An unused RJ45 socket needs a cover that stays on the jack, opens with a fingernail and keeps itself shut. Take the hinge axis as datum. The socket's front face lies 1.5 mm in front of it, and the floor on which the cover lands 0.3 mm in front. The recess for the cover is 12.3 mm wide and ends 12.7 mm from the axis; there a 0.5 mm deep rim has a pocket behind it, 1.3 mm wide and centred 5.1 mm to one side. The pocket reaches 0.5 mm beyond the rim's edge, and is cut through the floor too, from 11.2 mm off the axis. A 5 mm wide nail notch sits in the middle of that edge. The hinge window is 10.8 mm wide, and the seats in its cheeks take 1.2 mm pivots out to 6.3 mm from the middle. The pivots enter by 1.3 mm slots from the socket's side and drop 0.5 mm forward into the seats, where two legs of the jack's contact carrier then shut them in. The cover must swing at least 90° outward. It is used indoors, and 2,000,000 are made a year.

The door has to hinge and latch without extra pieces, so one polycarbonate moulding does both. Its plate is 12.1 mm wide and 1.1 mm thick; shut, it lies 0.1 mm below the socket's face. A 10.6 mm barrel fills the hinge window with 0.1 mm a side, and 1.2 mm pivots stand out 0.9 mm at each end.

A rigid bump would have to bend the whole plate, so a 0.6 mm slit frees a finger along the free edge, 1.1 × 1.1 mm and 9 mm long. The detent near its tip stands out 0.6 mm and reaches 0.4 mm behind the rim. Passing the rim strains the finger by 1.5 × 1.1 × 0.4 ÷ 8.65² = 0.9%, before the nail's own push is added. A long slope on the detent's inner side leads it in.

The part in FreeCAD (millimetres):

```python
"""Dust door. About its hinge axis."""

import FreeCAD as App
import Part
from FreeCAD import Vector

PLAY = 0.1
WALL = 1.1
DOOR_SEAT = 1.2
HINGE_X, HINGE_Z, BARREL_R, BARREL_W = -6.3, 1.5, 1.4, 10.6
RELIEF_W = 6
PIVOT_D = 1.2
PIVOT_L = 0.9
DOOR_W = 12.1
DOOR_X0 = -3.9
DOOR_X1 = 6.2
FINGER_L, FINGER_SLIT, DETENT_W, DETENT_H, DETENT_Y, DETENT_TIP, DETENT_TOP, RIM = 9, 0.6, 0.7, 0.6, 5.1, 0.9, 1.9, 0.5


def across(points, width, y=0):
    """An outline in x and z, extruded to a width about y."""
    outline = Part.makePolygon([Vector(x, y - width / 2, z) for x, z in points + points[:1]])
    return Part.Face(outline).extrude(Vector(0, width, 0))


def rect(u0, u1, z0, z1):
    return [(u0, z0), (u1, z0), (u1, z1), (u0, z1)]


outside, inside, start, end = -BARREL_R, DOOR_SEAT - HINGE_Z, DOOR_X0 - HINGE_X, DOOR_X1 - HINGE_X

# Barrel with its pivots, and the plate
side = -BARREL_W / 2
bottom = Vector(0, side, -BARREL_R)
corner = Vector(BARREL_R, side, -BARREL_R)
front = Vector(BARREL_R, side, 0)
profile = Part.Wire([
    Part.LineSegment(bottom, corner).toShape(),
    Part.LineSegment(corner, front).toShape(),
    Part.Arc(front, Vector(0, side, BARREL_R), bottom).toShape(),
])
barrel = Part.Face(profile).extrude(Vector(0, BARREL_W, 0))
pivots = Part.makeCylinder(
    PIVOT_D / 2, BARREL_W + 2 * PIVOT_L, Vector(0, -BARREL_W / 2 - PIVOT_L, 0), Vector(0, 1, 0)
)
door = (
    barrel.fuse(pivots)
    .fuse(across(rect(0, start, outside, inside), BARREL_W))
    .fuse(across(rect(start, end, outside, inside), DOOR_W))
    .removeSplitter()
    .cut(across([(-BARREL_R, outside), (BARREL_R, outside), (0, inside), (-BARREL_R, inside)], RELIEF_W))
)

# A slit frees a spring finger, whose detent has a long lead-in and clicks behind the rim of the recess
tip = DETENT_Y + DETENT_W / 2
detent = [
    (end + u, z - HINGE_Z)
    for u, z in (
        (0, RIM - PLAY),
        (DETENT_H, DETENT_TIP),
        (0, DETENT_TOP),
        (-DETENT_H, DETENT_TOP),
        (-DETENT_H - PLAY, RIM),
    )
]
door = (
    door.cut(across(rect(end - WALL - FINGER_SLIT, end - WALL, outside, inside), FINGER_L, tip - FINGER_L / 2))
    .cut(across(rect(end - WALL - FINGER_SLIT, end, outside, inside), WALL, tip + WALL / 2))
    .fuse(across(detent, DETENT_W, DETENT_Y))
    .removeSplitter()
)

result = door
Part.show(result)
```
